Design the removable inner panel that carries a laboratory cabinet's rear connectors and fans, must be earthed, and takes plugging forces up to 60 N; 400 a year. From the floor under the cabinet's middle (x right as seen from the front, z up, mm), it holds an inlet body 24.6×32.6 at 109, 818, with M3 screws 21 above and below; a snap-in switch 21.7×28.4 at 146, 816; a snap-in network socket 14.7×19.7 at 225, 900; M16 units at 47 and 75, 805 and at 189, 883 and 916; a 60 mm fan at 125, 880 and a 40 mm fan at 48, 877; and passes a data port 18×35 at 184, 830 and a filter 96×36 at 116, 979. Frame screws (M4) lie at -240, -10 and 71, 770; ±60, 1,016; ±170 and ±230, 1,018; outer covers screw into it at 20, 955 and 57 and 242, 979; walls stand at ±257, a hood above 1,029, and a pump behind -125, 895 needs access.

Because the panel must be earthed, I zinc-plate it: the coating conducts, so the earth stud at x 0, z 860 needs no masked spot. The sheet is 1.9 mm DC01 steel, laser-cut and left flat. At 510 × 266 mm it clears each wall by 2 mm and the hood by about 2 mm.

Snap-in units get close openings, 22 × 28.7 mm for the switch and 15 × 20 mm for the network socket. The M16 units have 16.2 mm holes. Pressed-in nuts take the inlet's M3 screws and the outer covers' M4 screws, since nobody can hold a loose nut behind the closed panel.

The large fan blows through a 56 mm hole and hangs on two pressed-in M4 studs. The studs' centres need about 7.2 mm to the hole's edge, or the edge bulges and they lose their grip. A 62 mm hole would leave only 4.4 mm (35.4 - 31); this one leaves 7.4 mm (35.4 - 28). The outer cover lies flat against this panel, so I ask its designer to keep the air slots within the same 56 mm: the cover's outermost ring of slots, 58 to 66 mm across, would be blind. The small fan has three curved openings, 9 mm wide, between 4 mm spokes. A 210 × 190 mm opening with 10 mm corners gives access to the pump.

The part in CadQuery (millimetres):

```python
"""Connector panel."""

import cadquery as cq

PANEL_T = 1.21
FRAME_T = 1.9
CLINCH3 = 4.2
CLINCH4 = 5.4
STUD_HOLE = 4
INNER = 257
REAR = 643
BACK = REAR - PANEL_T  # outer face of the connector panel
PANEL_EARTH = (0, 860)
FILTER_X = 116
FILTER_Z = 979
GRILLE, SMALL_FAN, INLET, SWITCH, DATA, LAN = (125, 880), (48, 877), (109, 818), (146, 816), (184, 830), (225, 900)
FUSES, ALARMS = [(75, 805), (47, 805)], [(189, 916), (189, 883)]
REAR_SCREWS = [(71, 770), (20, 955), (-100, 1036), (100, 1036)]
PLATE_SCREWS = [(-240, 770), (-10, 770), (-60, 1016), (60, 1016)]
EXHAUST_SCREWS = [(57, FILTER_Z), (242, FILTER_Z)]
HOLDERS, HOLDER_PITCH = [(-200, 1018), (200, 1018)], 30
HOLDER_SCREWS = [(x + s * HOLDER_PITCH, z) for x, z in HOLDERS for s in (-1, 1)]
FAN_FEET, SMALL_FAN_FEET, INLET_FEET = [(-25, -25), (25, 25)], [(-16, 16), (16, -16)], [(0, -21), (0, 21)]


def about(centre, points):
    return [(centre[0] + u, centre[1] + v) for u, v in points]


def facing(y):
    """Coordinates x and z; extrudes toward the front."""
    return cq.Workplane("XZ", origin=(0, y, 0))


def pad(centre, w, h, radius):
    return facing(BACK).center(*centre).rect(w, h).extrude(FRAME_T).edges("|Y").fillet(radius)


def pegs(points, d):
    return facing(BACK).pushPoints(points).circle(d / 2).extrude(FRAME_T)


panel = pad((0, 894), 2 * INNER - 4, 266, 3)
for centre, w, h in ((INLET, 25, 33), (SWITCH, 22, 28.7), (DATA, 19, 36), (LAN, 15, 20), ((FILTER_X, FILTER_Z), 98, 38)):
    panel = panel.cut(pad(centre, w, h, 0.3))
panel = panel.cut(pad((-125, 895), 210, 190, 10))  # service opening to the pump

fan_plane = cq.Workplane("XZ", origin=(SMALL_FAN[0], BACK, SMALL_FAN[1]))
spokes = fan_plane.polarArray(15, 0, 360, 3).rect(20, 4).extrude(FRAME_T)
sectors = fan_plane.circle(19).circle(10).extrude(FRAME_T).cut(spokes).edges("|Y").fillet(1.5)
panel = panel.cut(sectors)

for points, d in (
    ([GRILLE], 56),  # leaves the fan's studs 7.4 to the edge
    (FUSES + ALARMS, 16.2),
    (about(GRILLE, FAN_FEET) + [PANEL_EARTH], STUD_HOLE),
    (EXHAUST_SCREWS + REAR_SCREWS[1:2], CLINCH4),
    (about(INLET, INLET_FEET), CLINCH3),
    (about(SMALL_FAN, SMALL_FAN_FEET), 3.8),
    (PLATE_SCREWS + HOLDER_SCREWS + REAR_SCREWS[:1], 4.5),
):
    panel = panel.cut(pegs(points, d))

result = panel
```
